The fixed foot of a welding robot, under its vertical axis. Datum: that axis and the mounting plane, x forward. 120 a year.

1. Mounting: four M16 on a 330 square; 10 mm dowels at (120, 180) and (−120, −180).
2. A reducer's fixed side sits at height 175: spigot 170, 4 deep; nine M12 on 130, first at 20°, from below; 80 mm face seal. Old grease leaves at radius 58, 160°.
3. Its turning side has a tooth sweeping radius 155 at heights 195 to 205. The turret starts at 279; its 288 mm skirt dips to 228.
4. A 60 mm cable sleeve enters from below at height 150: four M5 on 80, at 45°.
5. A 20 mm stop pin at (143, 0) spans heights 114 to 219 and takes 17 kN at 200 from the drive. In a crash at full speed it bends, at 1,000 N m where it leaves its hole at height 162.
6. An 8 mm setting pin enters from above at radius 158, 80°.
7. Connector plate at x = −278, centred 77.5 up: six M5, 156 apart, 62 pitch.
8. Load: 2,770 N m tilt, 2,430 N m twist.

A round drum with a floor inside, a square foot and a box behind suits a sand casting with a core. Ductile iron is stiff and takes threads and knocks.

The drum's wall is 12 to 14 mm. The tilt stresses it by only 2,770,000/1,140,000 = 2.4 MPa, so pouring and stiffness set it. The floor is 19 mm thick, and 25 mm under the reducer.

The stop pin's boss joins both floor and wall, because 17 kN pushes it sideways, and 1,000/0.038 = 26,000 N while the pin bends in a crash. Its hole is 52 mm deep, with a pocket above for the pin to bend in.

Foot, reducer seat and sleeve seat are milled from below and above. The setting hole is reamed in the same set-up as the reducer's seat, so that the two agree. The connector face stays as cast, with its 1.5° draft.

The rim closes to radius 150, inside the tooth's 155. So the base moves 12 mm sideways as it is joined to the turret.

The model, in CadQuery:

```python
"""Base."""

import math
import cadquery as cq

DOWEL = (10, 30)
DRILL_POINT = 0.3  # of a 118 degree drill, in diameters
J1_SEAT, J1_OUTPUT, J1_OUTPUT_HOLES = 170, 30, (9, 130)
FACE_RING, FACE_CORD, FACE_DEPTH = 80, 2, 1.6  # O-rings under the outputs, squeezed by a fifth
STOP_PIN = (20, 105)
HARD_STOP = (143, 33)
STOP_PLATE_T = 10
STOP_PIN_TIP = 14
STOP_ROOM, STOP_BOSS = 1.8, 2.6  # the pocket that the pin bends in and the boss that holds it, in its diameters
MASTER_D = 8
MASTER_DEPTH = 10
MASTER_FACE = 18
J1_MASTER = (158, 80)
BASE_FOOT, BASE_FOOT_T, BASE_BOLTS, BASE_R, BASE_H = 396, 22, 330, 178, 276
BOX_X = -280
BOX_W = 180
BOX_H = 160
DIAPHRAGM = (150, 175)
J1_OUTLET_AT, J1_OUTLET_RING = (58, 160), 12  # radius and angle at which the old grease leaves under the reducer
SLEEVE = (60, 54)
SLEEVE_PCD = 80
LEAD_IN = 0.5
CLEAR = {6: 6.6, 12: 13.5, 16: 17.5}
STOCK = 2.5
BOX_DRAFT = 1.5


def polar(r, degrees):
    return r * math.cos(math.radians(degrees)), r * math.sin(math.radians(degrees))


def level(z):
    return cq.Workplane("XY", origin=(0, 0, z))


def drafted(x0, x1, y0, y1, r, start, end, draft=2):
    """A rounded block that narrows from start to end."""
    d = abs(end - start) * math.tan(math.radians(draft))
    bottom = cq.Sketch().rect(x1 - x0, y1 - y0).vertices().fillet(r)
    top = cq.Sketch().rect(x1 - x0 - 2 * d, y1 - y0 - 2 * d).vertices().fillet(r)
    return (
        cq.Workplane("XY", origin=((x0 + x1) / 2, (y0 + y1) / 2, start))
        .placeSketch(bottom, top.moved(cq.Location(cq.Vector(0, 0, end - start))))
        .loft(ruled=True)
    )


def turned(*profile):
    """Revolves points (radius, height) about z; a third number rounds that corner."""
    points = [p[:2] for p in profile]
    sketch = cq.Sketch().polygon(points + points[:1])
    for p in profile:
        if len(p) > 2:
            sketch = sketch.vertices(cq.NearestToPointSelector((p[0], p[1], 0))).fillet(p[2]).reset()
    return cq.Workplane("XZ").placeSketch(sketch).revolve(360, (0, 0, 0), (0, 1, 0))


def seat(d, depth, at, up=False):
    """A bore with a lead-in, sunk into the face at that place."""
    bore = turned((0, 0), (d / 2 + LEAD_IN, 0), (d / 2, -LEAD_IN), (d / 2, -depth), (0, -depth))
    if up:
        bore = bore.rotate((0, 0, 0), (1, 0, 0), 180)
    return bore.translate(at)


low, high = DIAPHRAGM
J1_OUTLET = (*polar(*J1_OUTLET_AT), high)
BASE_MASTER = (*polar(*J1_MASTER), BASE_H - 2)
stop_radius, stop_free = HARD_STOP
J1_STOP = (stop_radius, 0, high + J1_OUTPUT - STOP_PLATE_T - stop_free)  # where the stop pin leaves its hole
J1_STOP_BOSS = STOP_PIN[1] - stop_free - STOP_PLATE_T - STOP_PIN_TIP + 4

lean = math.radians(BOX_DRAFT)
BOX_FACE = cq.Plane(
    origin=(BOX_X + BOX_H / 2 * math.sin(lean), 0, -STOCK + BOX_H / 2 * math.cos(lean)),
    xDir=(0, -1, 0),
    normal=(-math.cos(lean), 0, math.sin(lean)),
)  # x across, y up

base_raw = (
    drafted(-BASE_FOOT / 2, BASE_FOOT / 2, -BASE_FOOT / 2, BASE_FOOT / 2, 32, -STOCK, BASE_FOOT_T)
    .union(turned(
        (0, 0), (BASE_R + 9, 0), (BASE_R + 8, BASE_FOOT_T + 1), (BASE_R + 3, BASE_FOOT_T + 6, 5),
        (BASE_R - 3, BASE_H, 22), (0, BASE_H),
    ))
    .union(drafted(BOX_X, -140, -BOX_W / 2, BOX_W / 2, 6, -STOCK, BOX_H, draft=BOX_DRAFT))
)

r, boss = BASE_R - 13, STOP_BOSS * STOP_PIN[0] / 2
stop_boss = (
    cq.Workplane("XY", origin=(J1_STOP[0] + boss / 2, 0, J1_STOP[2] - J1_STOP_BOSS))
    .rect(3 * boss, 2 * boss)
    .extrude(J1_STOP_BOSS - 1)
    .edges("|Z")
    .fillet(boss - 6)
)
base_core = (
    turned(
        (0, -45), (r, -45), (r + 2, -STOCK), (r, low + 3, 14), (92, low + 3), (86, low - STOCK),
        (27, low - STOCK), (27, high + 4 + STOCK), (96, high + 4 + STOCK), (104, high - 3), (r - 1, high - 3, 12),
        (r - 2, BASE_H - 26, 8), (150, BASE_H - 12), (150, BASE_H), (148.5, BASE_H + 35), (0, BASE_H + 35),
    )
    .union(cq.Workplane("XY", origin=J1_STOP).circle(STOP_ROOM * STOP_PIN[0] / 2).extrude(25))
    .cut(stop_boss)  # the stop pin's boss joins floor and wall
    .union(
        cq.Workplane("XY", origin=(BOX_X - 6, 0, 12))
        .box(-150 - (BOX_X - 6), BOX_W - 44, BOX_H - 28, centered=(False, True, False))
    )
)

# machined faces
base = (
    base_raw.cut(base_core)
    .copyWorkplane(level(0)).rect(600, 416).cutBlind(-6)
    .copyWorkplane(level(low)).circle(176 / 2).cutBlind(-5)
    .copyWorkplane(level(high + 4)).circle(200 / 2).cutBlind(5)
    .copyWorkplane(cq.Workplane("XY", origin=BASE_MASTER)).circle(MASTER_FACE / 2).cutBlind(4)
    .copyWorkplane(level(BASE_FOOT_T - 2)).rarray(BASE_BOLTS, BASE_BOLTS, 2, 2).circle(34 / 2).cutBlind(6)
)

# seats
base = (
    base.cut(seat(J1_SEAT, 4, (0, 0, high + 4)))
    .cut(seat(FACE_RING + 2 * FACE_CORD, FACE_DEPTH, (0, 0, high)))  # the grease presses the ring against the recess's wall
    .cut(seat(J1_OUTLET_RING + 2 * FACE_CORD, FACE_DEPTH, J1_OUTLET))
    .cut(seat(SLEEVE[0] + 2.6 * FACE_CORD, FACE_DEPTH, (0, 0, low), up=True))
    .cut(seat(SLEEVE[0], high - low, (0, 0, low + FACE_DEPTH), up=True))
)

# holes
master = turned(
    (0, 0), (MASTER_D / 2, 0), (MASTER_D / 2, -MASTER_DEPTH), (0, -MASTER_DEPTH - DRILL_POINT * MASTER_D)
).translate(BASE_MASTER)
count, pcd = J1_OUTPUT_HOLES
base = (
    base.copyWorkplane(level(BASE_FOOT_T))
    .rarray(BASE_BOLTS, BASE_BOLTS, 2, 2).circle(CLEAR[16] / 2).cutBlind(-BASE_FOOT_T)
    .copyWorkplane(level(0))
    .pushPoints([(-120, -180), (120, 180)]).circle((DOWEL[0] + 0.1) / 2).cutBlind(15)  # dowels
    .copyWorkplane(level(high))
    .polarArray(pcd / 2, 180 / count, 360, count).circle(CLEAR[12] / 2).cutBlind(low - high)
    .copyWorkplane(level(high))
    .polarArray(260 / 2, 45, 360, 4).circle(CLEAR[6] / 2).cutBlind(-30)  # drains; they also hold the casting on the mill
    .copyWorkplane(cq.Workplane("XY", origin=J1_OUTLET)).circle(10 / 2).cutBlind(low - high)  # M10
    .cut(master)  # reamed in one set-up with the reducer's seat
    .copyWorkplane(cq.Workplane("XY", origin=J1_STOP)).circle(STOP_PIN[0] / 2).cutBlind(-J1_STOP_BOSS)  # reamed
    .copyWorkplane(level(low))
    .polarArray(SLEEVE_PCD / 2, 45, 360, 4).circle(5 / 2).cutBlind(12)  # M5
    .copyWorkplane(cq.Workplane(BOX_FACE))
    .rarray(BOX_W - 24, 62, 2, 3).circle(5 / 2).cutBlind(-12)  # M5
)

result = base
```
